A robot thumb swings and bends about two axes at right angles. This part joins them. Datum: the swing axis is X; the bend axis runs parallel to Y at Z 20; in mm.

- Swing bracket: 13.8 wide over its bushes, centred on X 0; turns 101°.
- Bend bracket: centred on Y −10; its bush ends at Y −16.9. On its other side a bar 1.5 thick runs at Y −2.65; turns 71°.
- Both turn on 3 mm pins with heads 4.5 across.
- Each axis has a steel gear wheel to be fixed here, with a flat foot 8.4 from its axis and one M2 thread: at X 0, Y −4.2 for the swing, at X 4.2, Y −10 for the bend.
- The bar hangs on a pin with a 3.5 shank at X 2.9, Z 14.75, and pushes with up to 450 N.
- Each axis needs an end stop 1° past open. The swing bracket has a land for it at Z 8.33, out to Y 4.1; the bend bracket's land is then at Z 13.63, from X −8.9 to −7.6.
- Load: 7 N m across the swing axis.
- 2,000 a year.

The two wheel feet leave 20 − 2 × 8.4 = 3.2 mm between them. That becomes a web, with a fork on each side, the two at right angles. Each wheel is screwed through the web from the other side, with the head sunk 2 mm.

The bar's pin decides the material. It stands out from an ear 2.4 mm thick, so 450 N loads the edge of its seat with 450/(3.5 × 2.4) × (1 + 6 × 2.05/2.4), about 330 MPa. A die casting yields at half of that. I mill the carrier from solid 7075, which 2,000 a year allows, and anodise it.

The other three ears are 2.05 mm thick. The ear with the pin stands further out, at Y −1.8, so that the bar runs between it and the bracket. All the ears have shallow wells for the pin heads. A small ledge on the web stops the bend as it opens, and the web's own edge at Y 3.8 stops the swing.

The part in FreeCAD (millimetres):

```python
"""Thumb carrier. Two forks at a right angle, and the web that both wheels stand on"""

import math
import FreeCAD as App
import Part
from FreeCAD import Vector

CLEAR = {1.6: 1.8, 2: 2.4, 2.5: 2.9}  # clearance holes
HEAD = {1.6: 3, 2: 3.8}  # cap screw heads
BEND_OUT, BEND_FRONT = 20, 10  # bend axis from swing axis
THUMB_RISE = 20
SOLE = 8.4
SOLE_SCREW = -4.2
PIN_SEAT = 3.02
PIN_WELL = (4.8, 0.5)
ANCHOR_SEAT = 3.5
KNUCKLE_FLANGE, SIDE_PLAY = (4.6, 0.5), 0.05  # flange of a bracket's bush (diameter, thickness), and its play to the ear; the ear with the bar's pin stands clear of it
CHEEK_OUT = 6.4
FORK_IN, FORK_OUT = CHEEK_OUT + KNUCKLE_FLANGE[1] + SIDE_PLAY, 9  # inner and outer face of the other three ears, from the middle of their bracket
THUMB_ANCHOR = (6, 139)
CARRIER_WEB, CARRIER_WELL = (SOLE, BEND_OUT - SOLE), 2
CARRIER_Y, CARRIER_EARS = (-19, 3.8), ((-BEND_FRONT - FORK_OUT, -BEND_FRONT - FORK_IN), (-1.8, 0.6))
CARRIER_SWING_EAR = [(3.8, -3.6, 3.6), (3.8, 11.6), (-19, 11.6), (-19, 10.2), (-12, 8.4, 4), (-1.7, -3.6, 3.6)]
CARRIER_CORNERS = [[(-9, -12.5), (-3.8, -19), (-9, -19)], [(9, -12.5), (6, -19), (9, -19)]]
CARRIER_BEND_EAR = [(-3.8, 11.6), (6, 11.6), (6, 23.6, 4), (-3.8, 23.6, 4)]
CARRIER_STOP = (-7.6, 13.63)  # inner edge and top of the ledge that the bend opens onto


def polar(radius, degrees, about=(0, 0)):
    return about[0] + radius * math.cos(math.radians(degrees)), about[1] + radius * math.sin(math.radians(degrees))


CARRIER_ANCHOR = polar(THUMB_ANCHOR[0], THUMB_ANCHOR[1] - THUMB_RISE - 180, (0, BEND_OUT))


def prism(corners, along):
    """Extrudes an outline of corners (point, and radius if it is rounded)."""
    points = [c[0] for c in corners]
    solid = Part.Face(Part.makePolygon(points + points[:1])).extrude(along)
    for point, radius in (c for c in corners if len(c) > 1):
        middle = point + along * 0.5
        solid = solid.makeFillet(radius, [e for e in solid.Edges if e.CenterOfMass.distanceToPoint(middle) < 1e-4])
    return solid


def across(corners, x0, x1):
    """Extrudes an outline in y and z along x."""
    return prism([(Vector(x0, c[0], c[1]), *c[2:]) for c in corners], Vector(x1 - x0, 0, 0))


def bore(at, along, d, depth):
    return Part.makeCylinder(d / 2, depth, at, along)


def pin_seat(at, along, width):
    """The bore through both ears of a fork, with a well for a head at each end."""
    return [
        bore(at, along, PIN_SEAT, width),
        bore(at, along, *PIN_WELL),
        bore(at + along * width, along * -1, *PIN_WELL),
    ]


def sole_screws():
    """Mouth and direction of the screw of each wheel, in the carrier's web."""
    return [
        (Vector(0, SOLE_SCREW, CARRIER_WEB[1]), Vector(0, 0, -1)),
        (Vector(-SOLE_SCREW, -BEND_FRONT, CARRIER_WEB[0]), Vector(0, 0, 1)),
    ]


(near, far), (y0, y1), (inner, outer) = CARRIER_WEB, CARRIER_Y, CARRIER_EARS[1]
carrier = across(CARRIER_SWING_EAR, -FORK_OUT, FORK_OUT)
carrier = carrier.cut(Part.makeBox(2 * FORK_IN, y1 - y0 + 2, near + 6, Vector(-FORK_IN, y0 - 1, -6)))
ledge = Part.makeBox(CARRIER_STOP[0] + FORK_OUT, inner - y0, CARRIER_STOP[1] - far, Vector(-FORK_OUT, y0, far))
carrier = carrier.fuse(ledge).removeSplitter()
for corner in CARRIER_CORNERS:
    carrier = carrier.cut(prism([(Vector(x, y, 0),) for x, y in corner], Vector(0, 0, CARRIER_STOP[1])))
for front, back in CARRIER_EARS:
    ear = prism([(Vector(c[0], back, c[1]), *c[2:]) for c in CARRIER_BEND_EAR], Vector(0, front - back, 0))
    carrier = carrier.fuse(ear).removeSplitter()

bores = pin_seat(Vector(FORK_OUT, 0, 0), Vector(-1, 0, 0), 2 * FORK_OUT)
bores += pin_seat(Vector(0, outer, BEND_OUT), Vector(0, -1, 0), outer - y0)
bores.append(bore(Vector(CARRIER_ANCHOR[0], outer, CARRIER_ANCHOR[1]), Vector(0, -1, 0), ANCHOR_SEAT, outer - inner))
for at, along in sole_screws():
    bores.append(bore(at, along, CLEAR[2], far - near))
    bores.append(bore(at, along, HEAD[2] + 0.3, CARRIER_WELL))
for tool in bores:
    carrier = carrier.cut(tool)

result = carrier.removeSplitter()
Part.show(result)
```
